A lever swings in an arc while the needle bar it drives runs straight. This part joins them and takes up the difference; a second one does similar work at the looper.

It sits between two parallel steel faces 8.0 mm apart. A hardened pin, 7.96 mm in diameter and 7.8 mm long, stands out from each face. The pins are parallel and 24 mm apart. On one the part rocks through about 60°, on the other about 30°, 1,200 times a minute. The worst load is 200 N along the line of the pins, when the needle pierces thick bags. It is oiled by hand once a shift, in dusty air. Two go in each machine, so 600 a year.

With hardened pins on both ends, the simplest bearing is the part itself. I mill it from phosphor bronze and ream two 8 mm holes 24 mm apart, with no bushes to press in. The pressure is 200 / (8 × 7.6) = 3.3 MPa, low for oiled bronze.

The eyes are 13 mm across and 7.6 mm thick, which leaves 0.4 mm of side play between the faces. Either side of the hole there is 2.5 mm of wall, 38 mm² in all, so the pull gives about 5 MPa. The web between the eyes is 9 mm wide and only 6 mm thick, set back 0.8 mm on each side, so that only the eyes can rub.

Each eye has a 2 mm oil hole from its outer end, in line with the web, where an oil can reaches it.

The model, in FreeCAD:

```python
"""Link."""

import FreeCAD as App
import Part
from FreeCAD import Vector

PIN = 8
LINK = 24

pins = [(0, 0), (LINK, 0)]

# The arm between the two bosses
web = Part.makeBox(LINK, 9, 6, Vector(0, -9 / 2, 0.8))

bosses = [Part.makeCylinder(13 / 2, 7.6, Vector(x, y, 0)) for x, y in pins]
bores = [Part.makeCylinder(PIN / 2, 7.6 + 2, Vector(x, y, -1)) for x, y in pins]
link = web.multiFuse(bosses).cut(bores)

# Cross holes from the ends of the link into the pin bores
left = Part.makeCylinder(2 / 2, 7, Vector(0, 0, 3.8), Vector(-1, 0, 0))
right = Part.makeCylinder(2 / 2, 7, Vector(LINK, 0, 3.8), Vector(1, 0, 0))

result = link.cut([left, right]).removeSplitter()
Part.show(result)
```
